A floor robot's upward camera has to sit exactly under a lens opening. This part holds the camera module on a plastic tray. Datum: the lens axis at the tray's floor; x rearward, mm.
- Module: 10 × 10 body, 3.6 high, about 1 g, glued in. Its back must lie 2 above the tray floor.
- The 7 mm lens enters an 8 mm opening, so sideways error must stay well under 0.5.
- A flat cable, up to 6.5 wide, leaves the module rearward.
- Tray: two pilot holes for 2.2 mm screws at x 0, y ±13; two locating pins, 2 across and 2 high, at x 6, y ±11.
- Room: x −13 to 8.9, y ±18.
- Indoors, with light vibration from motors.
- 300,000 a year.

Position matters here, not strength. The screw holes are 2.5 mm for 2.2 mm screws, which alone would let the camera shift 0.15 mm. Two 2.1 mm holes over the tray's pins cut that to about 0.05, so the screws only clamp.

The plate is 2 mm thick, which puts the module's back at the required height with no spacer. A raised frame, 1.5 high, surrounds a 10.2 mm square seat: 0.1 mm of room on each side of the module for glue. The seat's corners are rounded with only 0.2 mm, which clears a square-cornered module by at least 0.03 mm. With 0.4 mm, the module would catch on them by up to 0.05 mm and might not lie flat. The frame is open at the rear over 7 mm for the flat cable, which then lies flat on the plate.

It is injection moulded in PC, which is stiff and keeps its size. The seat and the holes all lie along the mould's opening direction, so no slides are needed. The parting is at the flat underside.

The model, in build123d:

```python
"""Camera bracket, in the robot's coordinates: the lens axis stands at x -88, y 0, and the tray's floor lies at z 66.4."""

import math
from build123d import *

SIDES = (-1, 1)  # left, right
DRAFT = 1
THIN = 2
SMALL_HOLE = 2.5
CAMERA_X = -88
MOUNT_Z = 68.4  # upper face of the plate, on which the module's back lies
CAMERA_SCREWS, CAMERA_PINS = [(CAMERA_X, s * 13) for s in SIDES], [(CAMERA_X + 6, s * 11) for s in SIDES]


def lean(height, draft=DRAFT):
    """How far a drafted wall leans over that height."""
    return abs(height) * math.tan(math.radians(draft))


def belt(circles, inset=0.0, z=0.0):
    """The outline that a belt takes round circles (x, y, r), counter-clockwise; a negative r is an inside corner."""
    rings = [(Vector(x, y, z), r - inset) for x, y, r in circles]
    if len(rings) == 1:
        return Wire.make_circle(rings[0][1], Plane(rings[0][0]))
    normals = []
    for (a, ra), (b, rb) in zip(rings, rings[1:] + rings[:1]):
        normals.append(math.atan2((b - a).Y, (b - a).X) - math.acos((ra - rb) / (b - a).length))
    on = lambda ring, t: ring[0] + Vector(math.cos(t), math.sin(t)) * ring[1]
    edges = []
    for k, ring in enumerate(rings):
        start, end = normals[k - 1], normals[k]
        turn = (end - start) % math.tau if ring[1] > 0 else -((start - end) % math.tau)
        edges.append(Edge.make_three_point_arc(on(ring, start), on(ring, start + turn / 2), on(ring, end)))
        edges.append(Edge.make_line(on(ring, end), on(rings[(k + 1) % len(rings)], end)))
    return Wire(edges)


def cornered(points, r):
    """The circles that round a polygon's corners with r."""
    if sum(a[0] * b[1] - b[0] * a[1] for a, b in zip(points, points[1:] + points[:1])) < 0:
        points = points[::-1]
    circles = []
    for before, here, after in zip(points[-1:] + points, points, points[1:] + points[:1]):
        u, v = ((Vector(p) - Vector(here)).normalized() for p in (before, after))
        centre = Vector(here) + (u + v) * (r / u.cross(v).length)
        circles.append((centre.X, centre.Y, r if v.cross(u).Z > 0 else -r))
    return circles


def oblong(x0, x1, y0, y1, r=1.0):
    return cornered([(x0, y0), (x1, y0), (x1, y1), (x0, y1)], r)


def rounds(points, d):
    return [[(x, y, d / 2)] for x, y in points]


def drafted(circles, z0, z1, draft=DRAFT):
    """A solid that has this outline at z0 and narrows toward z1."""
    if not draft:
        return Solid.extrude(Face(belt(circles, 0, z0)), Vector(0, 0, z1 - z0))
    return Solid.make_loft([belt(circles, 0, z0), belt(circles, lean(z1 - z0, draft), z1)], ruled=True)


def pad(outlines, z0, z1, draft=DRAFT, mode=Mode.ADD):
    """Walls, ribs and bosses, from their root at z0."""
    add([drafted(outline, z0, z1, draft) for outline in outlines], mode=mode)


def pocket(outlines, z0, z1, draft=DRAFT):
    """Pockets and windows, from their mouth at z0."""
    pad(outlines, z0, z1, draft, Mode.SUBTRACT)


def holes(points, d, z0, z1):
    pocket(rounds(points, d), z0, z1, 0)


low = MOUNT_Z - THIN
with BuildPart() as bracket:
    pad([oblong(CAMERA_X - 8, CAMERA_X + 8.5, -16.5, 16.5, 3)], low, MOUNT_Z, 0)
    pad([oblong(CAMERA_X - 6.5, CAMERA_X + 6.5, -6.5, 6.5)], MOUNT_Z, MOUNT_Z + 1.5)
    pocket([oblong(CAMERA_X - 5.1, CAMERA_X + 5.1, -5.1, 5.1, 0.2), oblong(CAMERA_X, CAMERA_X + 8, -3.5, 3.5, 0.4)], MOUNT_Z + 1.5, MOUNT_Z)  # the module's seat, whose small rounds clear its square corners, and its flat cable's way
    holes(CAMERA_SCREWS, SMALL_HOLE, low, MOUNT_Z)
    holes(CAMERA_PINS, 2.1, low, MOUNT_Z)

result = bracket.part
```
